The bottom header of a transformer radiator gathers cooled oil from 24 upright hollow fins and returns it to the tank's lower valve. Distances run out from the valve face, and the header lies level. The outlet flange, 14 mm thick with an 89.3 mm bore, has its face at 0. The fins stand on top, centred every 45 mm from 130 mm on. Their saddles have a 44.45 mm radius, and their mouths are 9 mm wide and 80 mm across. Each fin needs at least 300 mm² of opening. A foot plate cradles the header in an 89.3 mm slot at 152 mm. An 85 mm cover closes the end at 1,195 mm. At 1,171 mm a drain socket with a 27.8 x 3 mm pilot enters from below. Oil reaches 105 °C at 1 bar; the leak test is 2.5 bar. Yearly need: 1,000.

The saddles, flange and foot plate all call for a round pipe of 88.9 mm, so I saw it from stock S235 pipe with a 3.2 mm wall. Pressure hardly loads it: 0.25 x 88.9 / (2 x 3.2) = 3.5 MPa in the leak test.

The pipe is 1,190 mm long. It starts 5 mm behind the flange's face, which leaves a corner for a weld inside the bore. At the other end the cover is 2 mm smaller all round, so its fillet weld has a ledge to sit on.

Across the top I cut 24 slots at 45 mm pitch, each 62 x 6 mm with round ends. That opens about 364 mm² into each fin. A slot is 1.5 mm narrower than the fin's mouth on each side, so a fin that stands slightly off still covers it.

A 28 mm hole underneath takes the drain socket. The 3 mm pilot is shorter than the wall is thick, so it forms no rim that holds oil back.

CAD program (CadQuery, mm):

```python
"""Bottom header, drawn upside down: the fins' slots face -Z and the drain hole +Z.

x runs away from the valve, from 0 at the first fin's centre; the valve face is at x = -130.
"""

import cadquery as cq

FINS = 24
PITCH = 45
PIPE_D, PIPE_WALL = 88.9, 3.2  # DN 80 welded pipe, IS 1239 light, which runs no larger
LOW_SLOT = 62
SLOT_W = 6
LOW_OVER = 30
PORT_D = 28
OUTLET_X = -130
SET_BACK = 5
SUMP_BACK = 24
END_X = (FINS - 1) * PITCH
LOW_FROM, LOW_TO = OUTLET_X + SET_BACK, END_X + LOW_OVER


def header_pipe(start, end):
    """A pipe along x."""
    return (
        cq.Workplane("YZ", origin=(start, 0, 0))
        .circle(PIPE_D / 2)
        .circle(PIPE_D / 2 - PIPE_WALL)
        .extrude(end - start)
    )


pipe = header_pipe(LOW_FROM, LOW_TO)
slots = (
    cq.Workplane("XY")
    .rarray(PITCH, PITCH, FINS, 1, center=False)
    .slot2D(LOW_SLOT, SLOT_W, 90)
    .extrude(-PIPE_D)
)
port = (
    cq.Workplane("XY")
    .center(LOW_TO - SUMP_BACK, 0)
    .circle(PORT_D / 2)
    .extrude(PIPE_D)
)
header = pipe.cut(slots).cut(port)

result = header
```
